- What it does: gives a removable machine hood something to be screwed to, along each side of the frame.
- It is fixed to the outer face of a steel tube 38.1 mm high and 825 mm long, with a 6.35 mm wall and corners rounded to 3 mm.
- The hood's side wall, 1.9 mm steel, comes against it from outside. The wall may stand 6 to 10 mm off the tube.
- The wall has three 7.5 mm holes, 330 mm apart in one row, for M6 button-head screws 8 mm long. The middle hole faces the middle of the tube.
- The hood weighs 30 kg and hangs on six such screws, three a side. Somebody may also pull at it with 300 N.
- The hood comes off for service, so the threads are used again and again.
- 200 needed each year.

Each screw carries about 50 N of the hood's weight, and about 350 N if the whole pull falls on one. That is little for an M6 thread, so thread life and weld access matter more than strength. A flat steel bar 25.4 x 7.94 mm does both.

The screw passes the 1.9 mm wall and enters 6.1 mm, six turns of M6. The bar is thicker than that, so the tip stops 1.8 mm short of the tube and the tube needs no holes. The bar also sets the wall 7.94 mm off the tube, within the allowed gap.

At 25.4 mm high on a 38.1 mm face, the bar leaves 6.35 mm above and below, of which 3.35 mm is flat, enough for a 3 mm fillet weld. Its 760 mm length runs 50 mm past the outer screws, and stops 32.5 mm short of each end of the tube.

It is sawn from stock, then drilled and tapped in a jig at -330, 0 and +330 mm, welded on and coated with the frame, its threads plugged against the paint.

The part in build123d (millimetres):

```python
"""Hood strip, drawn lying flat: x runs along the tube, y over its height and z out from its face; the origin is the middle of the welded face."""

import math
from typing import NamedTuple
from build123d import *

UP = (0, 0, 1)
BACK = (0, 1, 0)
CUT = Mode.SUBTRACT
HANGING = (Align.CENTER, Align.CENTER, Align.MAX)
BOTH = (-1, 1)
T2 = 1.9
PITCH = {2.5: 0.45, 3: 0.5, 4: 0.7, 5: 0.8, 6: 1, 8: 1.25, 10: 1.5, 16: 2}  # ISO 261 coarse
TAP_DRILL = {3: 2.5, 4: 3.3, 5: 4.2, 6: 5, 8: 6.8, 10: 8.5, 16: 14}
DRILL_POINT = 0.3
CAB_W, CAB_D = 730, 850
TUBE = 38.1
HOOD_RAIL_Z = 1320
HOOD_RAIL_Y = 25
HOOD_STRIP = (25.4, 7.938)


def facing(point, way):
    """A place at point whose z looks along way."""
    return Plane(origin=point, z_dir=way).location


def frame(origin, x, z):
    return Plane(origin=origin, x_dir=x, z_dir=z).location


def block(x0, x1, y0, y1, z0, z1, mode=Mode.ADD):
    with Locations((min(x0, x1), min(y0, y1), min(z0, z1))):
        Box(abs(x1 - x0), abs(y1 - y0), abs(z1 - z0), align=Align.MIN, mode=mode)


def bore(places, d, depth, start=0, point=False):
    """Holes that run down from each place, flat-bottomed or with a drill's point."""
    with Locations(*[p * Pos(0, 0, -start) for p in places]):
        Cylinder(d / 2, depth, align=HANGING, mode=CUT)
        if point:
            with Locations((0, 0, -depth)):
                Cone(0, d / 2, DRILL_POINT * d, align=HANGING, mode=CUT)


class Screws(NamedTuple):
    """Like screws: their places on the outer face of what they clamp, in a unit's coordinates."""
    head: str
    d: int
    length: float
    grip: float
    sink: float
    places: list
    unit: Location

    def seen_from(self, unit):
        return self._replace(places=[unit.inverse() * self.unit * p for p in self.places], unit=unit)

    def only(self, *numbers):
        return self._replace(places=[self.places[k] for k in numbers])

    @property
    def seats(self):
        return [self.unit * p * Pos(0, 0, -self.sink) for p in self.places]


def screws(head, d, length, grip, way, points, unit=Location(), sink=0):
    return Screws(head, d, length, grip, sink, [facing(p, way) for p in points], unit)


def joined(*fixes):
    """Several rows of one screw as one, in the first row's unit."""
    return fixes[0]._replace(places=[p for f in fixes for p in f.seen_from(fixes[0].unit).places])


def tapped(*fixes, through=None):
    """The threads that the screws go into: through a wall, or blind and drilled three pitches deeper."""
    for fix in fixes:
        depth = through or math.ceil(fix.length + fix.sink - fix.grip + 1.5 * PITCH[fix.d])
        bore(fix.places, fix.d, depth, fix.grip)
        if not through:
            bore(fix.places, TAP_DRILL[fix.d], 3 * PITCH[fix.d], fix.grip + depth, point=True)


HOOD_STRIPS = [frame((s * CAB_W / 2, (HOOD_RAIL_Y + CAB_D) / 2, HOOD_RAIL_Z + TUBE / 2), BACK, (s, 0, 0)) for s in BOTH]
HOOD_FIX = joined(*[screws("button", 6, 8, T2, UP, [(x, 0, HOOD_STRIP[1] + T2) for x in (-330, 0, 330)], u) for u in HOOD_STRIPS])

with BuildPart() as part:
    block(-380, 380, -HOOD_STRIP[0] / 2, HOOD_STRIP[0] / 2, 0, HOOD_STRIP[1])
    tapped(HOOD_FIX.only(0, 1, 2), through=HOOD_STRIP[1])

result = part.part
```
